- The finger grip of a captive M3 thumbscrew, fixed to the screw's head. It also stops the screw from leaving its guide tube.
- The tube is 6.4 mm in diameter and ends in a flange of 7.2 x 0.7 mm. Datum: the flange's underside, on the axis; heights run outward.
- At rest, with this part against the flange, the head's underside is at 5.2 mm. The head has a 6.6 mm shoulder, 0.9 mm thick, then a knurled 5.6 mm barrel up to 8.4 mm with a screwdriver recess on top.
- The screw moves in by 4.5 mm until its shoulder lands on the flange. This part must take none of that clamping force.
- Room: 10 mm in diameter, and no more than 3 mm below the datum at rest.
- Torque 0.2 N·m; spring force up to 3.3 N.
- V0 plastic, 55 °C, 20,000 a year.

Moulding the knob straight onto the knurled head saves a joint and carries the torque. PA6 V0 is tough, and its skirt can be reshaped with heat.

The skirt's 7.55 mm bore slides over the flange with 0.13 to 0.17 mm to spare all round. It is moulded straight. Once the screw is in its tube, a hot tool rolls the end in to a 6.65 mm lip, 0.8 mm long. The lip overlaps the flange by 0.27 mm a side and forms the outer stop.

The plastic above the head's shoulder takes the spring's push. The bore's ceiling sits 0.3 mm above the shoulder's underside, so when the screw is tight the steel lands first and the plastic stays clear.

Outside, 24 ribs, 0.35 mm high, give grip on a 9.6 mm diameter that tapers by 0.6° for the mould. The knob is 9 mm long, and the top 0.2 mm of the head shows, with its recess open to a screwdriver.

The model, in CadQuery:

```python
"""Knob, with its lip already rolled in. z = 0 is the lip's free end, 0.8 mm below the flange's underside at rest; z runs outward."""

from math import cos, radians, sin
import cadquery as cq

FERRULE_L = 8.2
FLANGE_L = 0.7
KNOB_D, KNOB_L, KNOB_RIBS, RIB_H = 9.6, 9, 24, 0.35
KNOB_BORE, KNOB_LIP_D, KNOB_LIP_L, ROOF_GAP = 7.55, 6.65, 0.8, 0.3
STROKE = 4.5
HEAD_D = 5.6
SHOULDER_D, SHOULDER_H = 6.6, 0.9
HEAD_AT, KNOB_AT = FERRULE_L + STROKE, FERRULE_L - FLANGE_L - KNOB_LIP_L


def turned(profile):
    """A round body about z from (diameter, z) corners."""
    return (
        cq.Workplane("XZ")
        .polyline([(d / 2, z) for d, z in profile])
        .close()
        .revolve(360, (0, 0, 0), (0, 1, 0))
    )


skirt = [(KNOB_LIP_D, 0), (KNOB_LIP_D, KNOB_LIP_L), (KNOB_BORE, KNOB_LIP_L)]

root, roof = KNOB_D - 2 * RIB_H, HEAD_AT - KNOB_AT
angles = [radians(180 * i / KNOB_RIBS) for i in range(2 * KNOB_RIBS)]
ribs = [((KNOB_D, root)[i % 2] / 2 * cos(a), (KNOB_D, root)[i % 2] / 2 * sin(a)) for i, a in enumerate(angles)]
knob = (
    cq.Workplane("XY")
    .polyline(ribs)
    .close()
    .extrude(KNOB_L, taper=0.6)
    .cut(turned([(0, 0), *skirt, (KNOB_BORE - 0.1, roof + ROOF_GAP), (SHOULDER_D, roof + ROOF_GAP), (SHOULDER_D, roof + SHOULDER_H),
                 (HEAD_D, roof + SHOULDER_H), (HEAD_D, KNOB_L), (0, KNOB_L)]))
)

result = knob
```
